- Rear end piece of a spraying drone's body; 40,000 a year. Datum: x to the nose, y left, z up from the ground, in mm.
- Joins two box beams, 26 × 56 inside, ending at (−203, ±175, 603) and rising 12° rearward. M6 screws 16 and 41 from their ends.
- Carries two arm hinges at (−237, ±220, 612), facing 127° off the nose and 2.5° down, tops leaning 8° back and inboard. Their brackets seat 26 inboard on four M6 (28 × 22) and two 5 mm pins 44 apart, placed within 0.05. Each arm lifts 400 N, 775 out.
- Two legs, tops leaning 21° forward and 7° inboard, end at (−279, ±161, 559), each under a 5 mm flange on two M6, 28 and 47 inboard; 680 N each.
- The battery, 244 wide, lifts out vertically; its rear face is at x −250. Its latch barb reaches x −258 at z 640 and must catch here.
- Power board and tail cover mount on the plane x = −296. Arm cables pass each corner.
- On top sit the battery's socket (M4 at x −262 and −281, y ±38), two antenna masts (M3 at x −258, y ±70 and ±112; 10 mm lead holes at x −277, y ±135) and two arm sensors (M3 at x −229, y ±172).

The arms decide this piece. 400 N at about 0.8 m is 320 N m on each bracket seat, which pulls roughly 3.7 kN on each of the two far M6 screws. That wants wrought metal behind the threads, so it is a 6061-T6 forging, and 13 mm is left behind each arm seat and 11 mm behind each leg seat.

It is pressed along the beams, so spigots, outer walls and hollow all draw one way. The hollow opens toward the beams and leaves a rear wall of 5.5 mm. The middle is cut away for the battery back to x −254, which leaves a channel there; the latch barb reaches 4 mm in under its top flange.

The slanted seats are forged with 1 mm of stock and milled. The spigots are milled to 25.94 × 55.94, an easy push into the beams, and are 50 mm long to take two rows of screws. A 29 × 43 window through each corner passes the cables. At y ±128 it would leave a knife edge of only 0.4 mm between itself and the milled arm seat at the rear face, right beside the power leads. Both windows therefore sit 4 mm further inboard, at y ±124, which leaves 4.4 mm there to round off.

The part in build123d (millimetres):

```python
"""Rear frame, in its own axes: the origin lies midway between the beams' rear ends, x runs rearward and up along the beams, y to the right, z up and square to the beams."""

from collections import namedtuple
from build123d import *

SIDES = (1, -1)
BODY_HEIGHT, BODY_PITCH = 560, 12
BEAM_Y, BEAM_W, BEAM_H, BEAM_WALL = 175, 30, 60, 2
BEAM_REAR, BEAM_FRONT = -208, 256
SPIGOT, SPIGOT_R, SPIGOT_STATIONS, SPIGOT_SCREW_Z = 50, 3, (16, 41), 19
SPIGOT_SECTION, SEAT_STOCK = (BEAM_W - 2 * BEAM_WALL - 0.06, BEAM_H - 2 * BEAM_WALL - 0.06), 1
FRAME_HALF, FRAME_TOP, FRAME_DRAFT = 208, 33, 1.5
REAR_FACE, BATTERY_BAY, BAY_HALF = -296, -254, 150
TUNNEL_Y, TUNNEL = 124, (29, 43)  # cable way through each frame corner, far enough inboard to leave no knife edge at the arm seat
Arm = namedtuple("Arm", "hinge heading rise hinge_roll pod_roll length fold lever_swing stow")
FRONT_ARM = Arm((288, 220, 483), 56.5, 0.7, -4.8, 8, 750, 122, 192.1, 50)
REAR_ARM = Arm((-237, 220, 612), 127, -2.5, -8, -8, 775, 125.5, 195.5, -35)
KNUCKLE_BACK = -26
KNUCKLE_SCREWS = [(y, z) for y in (20, 48) for z in (-11, 11)]
KNUCKLE_DOWELS, DOWEL = (9, 53), (5, 14)
EAR_TOP = 33.5
ARM_MAGNET = (-7, 32)
SKID_D = 26
SKID_Y = 228
SKID_LEAN = 7
FOOT_T = 2.5
SKID_PATH = [(309, 428), (360, 121), (325, 0), (226, 0), (118, 81), (-205, 81), (-318, 0), (-440, 0), (-447, 111), (-279, 548)]
LEG_SCREWS = (28, 47)
LEG_FLANGE = 5
POWER_BOARD_Z, POWER_BOARD_GAP = 606, 8
POWER_BOARD_SCREWS = [(-100, -12), (100, -12), (-48, 34), (48, 34)]
TAIL_SCREWS = [(s * y, z) for y, z in ((98, 641), (70, 574)) for s in SIDES]
RTK_DECK_SCREWS = [(62, 70), (62, 112)]


def at(place, x=0, y=0, z=0):
    return (place * Pos(x, y, z)).position


def way(place, x=0, y=0, z=0):
    return (at(place, x, y, z) - place.position).normalized()


def facing(point, normal, x_dir=None):
    """A place at point whose z is normal, and whose x lies nearest to x_dir."""
    z = Vector(normal).normalized()
    return Plane(origin=point, x_dir=None if x_dir is None else Vector(x_dir) - z * Vector(x_dir).dot(z), z_dir=z).location


FLIP = Rot(180, 0, 0)
BODY = Pos(0, 0, BODY_HEIGHT) * Rot(0, BODY_PITCH, 0)
FRONT_FRAME, REAR_FRAME = BODY * Pos(BEAM_FRONT, 0, 0), BODY * Pos(BEAM_REAR, 0, 0) * Rot(0, 0, 180)
ON_FRAME = Pos(0, 0, FRAME_TOP) * Rot(0, FRAME_DRAFT, 0)
CORNERS = [(FRONT_ARM, -1, 0), (FRONT_ARM, 1, 180), (REAR_ARM, 1, 0), (REAR_ARM, -1, 180)]
ARMS = [Pos(a.hinge[0], s * a.hinge[1], a.hinge[2]) * Rot(0, 0, s * a.heading) * Rot(0, -a.rise, 0) * Rot(s * a.hinge_roll + flip, 0, 0) for a, s, flip in CORNERS]
UPRIGHT = [Rot(flip, 0, 0) for a, s, flip in CORNERS]
SKIDS = {s: Pos(0, s * SKID_Y, SKID_D / 2 + FOOT_T) * Rot(s * SKID_LEAN, 0, 0) for s in SIDES}


def on_leg(arm, side, height=None):
    """A place on a leg, at its top or at a height in the skid's plane: z up the leg, x inboard."""
    top, knee = (Vector(x, 0, z) for x, z in (SKID_PATH[:2] if arm is FRONT_ARM else SKID_PATH[:-3:-1]))
    point = top if height is None else knee + (top - knee) * ((height - knee.Z) / (top.Z - knee.Z))
    return facing(at(SKIDS[side], *point), way(SKIDS[side], *(top - knee)), way(SKIDS[side], y=-side) if height is None else (0, -side, 0))


LEGS = [on_leg(a, s) for a, s, flip in CORNERS]
POWER_BOARD = facing((REAR_FACE - POWER_BOARD_GAP, 0, POWER_BOARD_Z), (-1, 0, 0), (0, -1, 0))
ARM_MAGNETS = [arm * Pos(*ARM_MAGNET) * up * Pos(0, 0, EAR_TOP) for arm, up in zip(ARMS, UPRIGHT)]
DETECTOR_SEATS = [frame * ON_FRAME * Pos(x, s * y, 0) for frame, x, y in ((FRONT_FRAME, 58, 158), (REAR_FRAME, 33, 172)) for s in (-1, 1)]
DETECTORS = [facing(at(seat), way(seat, z=1), at(magnet) - at(seat)) for seat, magnet in zip(DETECTOR_SEATS, ARM_MAGNETS)]
CUT = Mode.SUBTRACT
ALONG = Plane.YZ  # sketch y and z; levels run toward +x


def outline(points, radius=0):
    """A polygon with rounded corners; a point's third number is its own radius."""
    if sum(a[0] * b[1] - a[1] * b[0] for a, b in zip(points, [*points[1:], points[0]])) < 0:
        points = points[::-1]
    with BuildSketch() as sketch:
        Polygon(*[p[:2] for p in points], align=None)
        for x, y, r in ((*p, radius)[:3] for p in points):
            if r:
                fillet(sketch.vertices().sort_by_distance((x, y, 0))[0], r)
    return sketch.sketch


def both_sides(points):
    """The points and their mirror images in the sketch's x axis."""
    return [*points, *((p[0], -p[1], *p[2:]) for p in reversed(points) if p[1])]


def oblong(x0, x1, y0, y1, radius=0):
    return outline([(x0, y0), (x1, y0), (x1, y1), (x0, y1)], radius)


def panel(length, width, radius=0, spots=((0, 0),)):
    with BuildSketch() as sketch:
        with Locations(*spots):
            if 2 * radius >= min(length, width):
                SlotOverall(max(length, width), min(length, width), rotation=90 * (width > length))
            elif radius:
                RectangleRounded(length, width, radius)
            else:
                Rectangle(length, width)
    return sketch.sketch


def prism(sketch, start, end, draft=0, on=Plane.XY):
    """The sketch extruded from level start to level end of a plane, narrowing by the draft."""
    with BuildPart() as feature:
        extrude(sketch, abs(end - start), taper=draft)
        if end < start:
            mirror(about=Plane.XY, mode=Mode.REPLACE)
    return feature.part.moved(Location(on) * Pos(0, 0, start))


def pad(sketch, start, end, draft=0, on=Plane.XY, mode=Mode.ADD):
    add(prism(sketch, start, end, draft, on), mode=mode)


def pocket(sketch, start, end, draft=0, on=Plane.XY):
    pad(sketch, start, end, draft, on, CUT)


def spun(profile, on=Plane.XY):
    """A profile of (radius, level) revolved about a plane's normal."""
    with BuildPart() as feature:
        revolve(Plane.XZ * outline(profile), Axis.Z)
    return feature.part.moved(Location(on))


def trim(point, normal):
    """Cuts off all that lies beyond a plane."""
    split(bisect_by=Plane(point, z_dir=normal), keep=Keep.BOTTOM)


Bore = namedtuple("Bore", "place d depth tap tap_depth ream sink", defaults=(0, 0, False, 0))
PITCH = {3: 0.5, 4: 0.7, 5: 0.8, 6: 1, 8: 1.25, 10: 1.5}
TAP_DRILL = {3: 2.5, 4: 3.3, 5: 4.2, 6: 5, 8: 6.8}


def tapped(place, size, depth):
    return Bore(place, TAP_DRILL[size], depth + 3 * PITCH[size] + 0.3 * size, size, depth)


def drill(bores):
    """Each hole starts at its place and runs down that place's z to the drill's tip."""
    tools = []
    for b in bores:
        thread = [(b.tap / 2, 0.5), (b.tap / 2, -b.tap_depth), (b.d / 2, -b.tap_depth)] if b.tap else [(b.d / 2, 0.5)]
        mouth = [(b.sink / 2 + 0.5, 0.5), (b.d / 2, (b.d - b.sink) / 2)] if b.sink else thread
        tools.append(spun([(0, 0.5), *mouth, (b.d / 2, (0 if b.ream else 0.3 * b.d) - b.depth), (0, -b.depth)], b.place))
    add(tools, mode=CUT)


SPIGOTS, TUNNELS, TUNNEL_R = [(s * BEAM_Y, 0) for s in SIDES], [(s * TUNNEL_Y, 0) for s in SIDES], 10


def frame_seats(frame, corners):
    """The slanted seats for knuckles and legs; z points out of the frame."""
    own = frame.inverse()
    return [own * seat for k in corners for seat in (ARMS[k] * facing((KNUCKLE_BACK, 0, 0), (1, 0, 0), (0, 1, 0)), LEGS[k] * Pos(0, 0, LEG_FLANGE) * FLIP)]


def frame_block(frame, corners, section):
    """The block before it is hollowed: two spigots for the beams and the four seats, all with stock for the mill."""
    with BuildPart() as block:
        pad(section, 0, 110, FRAME_DRAFT, ALONG)
        for seat in frame_seats(frame, corners):
            trim(at(seat, z=SEAT_STOCK), way(seat, z=1))
        pad(panel(BEAM_W + 3, BEAM_H + 3, 6, SPIGOTS), 0, -SPIGOT, 3, ALONG)
        pocket(panel(20, 28, 6, SPIGOTS), -SPIGOT, 0, 3, ALONG)
    return block.part


def frame_hollow(frame, corners, sketch, depth):
    """A pocket from the beams' side that leaves metal for the threads behind each seat."""
    own = frame.inverse()
    with BuildPart() as hollow:
        pad(sketch, 0, depth, 3, ALONG)
        for k in corners:
            trim(at(own * ARMS[k], KNUCKLE_BACK - 13), way(own * ARMS[k], x=1))
            trim(at(own * LEGS[k], z=LEG_FLANGE + 11), way(own * LEGS[k], z=-1))
    return hollow.part


def frame_holes(frame, corners):
    own = frame.inverse()
    return [*(tapped(facing((-x, s * (BEAM_Y + 13), z * SPIGOT_SCREW_Z), (0, s, 0)), 6, 28) for x in SPIGOT_STATIONS for s in SIDES for z in SIDES),
            *(Bore(own * ARMS[k] * facing((KNUCKLE_BACK, y, 0), (1, 0, 0)), DOWEL[0], DOWEL[1] / 2 + 2.5, ream=True) for k in corners for y in KNUCKLE_DOWELS),
            *(tapped(own * ARMS[k] * facing((KNUCKLE_BACK, y, z), (1, 0, 0)), 6, 13.5) for k in corners for y, z in KNUCKLE_SCREWS),
            *(tapped(own * LEGS[k] * Pos(x, 0, LEG_FLANGE) * FLIP, 6, 13) for k in corners for x in LEG_SCREWS),
            *(tapped(own * DETECTORS[k], 3, 7) for k in corners)]


RTK_DECK_SEATS = {s: [REAR_FRAME * ON_FRAME * Pos(x, -s * y, 0) for x, y in RTK_DECK_SCREWS] for s in SIDES}
SOCKET_SEATS = [REAR_FRAME * ON_FRAME * Pos(x, s * 38, 0) for x in (67, 86) for s in SIDES]
RTK_LEADS = [REAR_FRAME * ON_FRAME * Pos(82, -s * 135, 0) for s in SIDES]
REAR_FRAME_HOLES = [*frame_holes(REAR_FRAME, (2, 3)), *(Bore(REAR_FRAME.inverse() * place, 10, 16) for place in RTK_LEADS), *(tapped(REAR_FRAME.inverse() * place, 3, 11) for place in (
    *(facing((REAR_FACE, y, z), (-1, 0, 0)) for y, z in TAIL_SCREWS), *(POWER_BOARD * Pos(x, y, -POWER_BOARD_GAP) for x, y in POWER_BOARD_SCREWS),
    *RTK_DECK_SEATS[1], *RTK_DECK_SEATS[-1])), *(tapped(REAR_FRAME.inverse() * place, 4, 8) for place in SOCKET_SEATS)]


def battery_bay():
    return prism(outline(both_sides([(BATTERY_BAY, BAY_HALF - 1.5, 4), (-190, BAY_HALF)])), 500, 700, on=REAR_FRAME.inverse())


def rear_hollow():
    return frame_hollow(REAR_FRAME, (2, 3), oblong(-154.5, 154.5, -60, 28.5, 10), 110) & prism(oblong(REAR_FACE + 5.5, 0, -200, 200), 500, 700, on=REAR_FRAME.inverse())


def rear_frame_forging():
    with BuildPart() as frame:
        add(frame_block(REAR_FRAME, (2, 3), oblong(-FRAME_HALF, FRAME_HALF, -64, FRAME_TOP, 8)))
        trim(at(REAR_FRAME.inverse(), REAR_FACE), way(REAR_FRAME.inverse(), x=-1))
        add(battery_bay(), mode=CUT)
        add(rear_hollow(), mode=CUT)
    return frame.part


forging = rear_frame_forging()
frame = REAR_FRAME
corners = (2, 3)
holes = REAR_FRAME_HOLES

with BuildPart() as piece:
    add(forging)
    pocket(panel(BEAM_W + 8, BEAM_H + 8, 0, SPIGOTS) - panel(*SPIGOT_SECTION, SPIGOT_R, SPIGOTS), -SPIGOT, 0, on=ALONG)
    for seat in frame_seats(frame, corners):
        trim(at(seat), way(seat, z=1))
    pocket(panel(*TUNNEL, TUNNEL_R, TUNNELS), 0, 110, on=ALONG)
    drill(holes)

result = piece.part
```
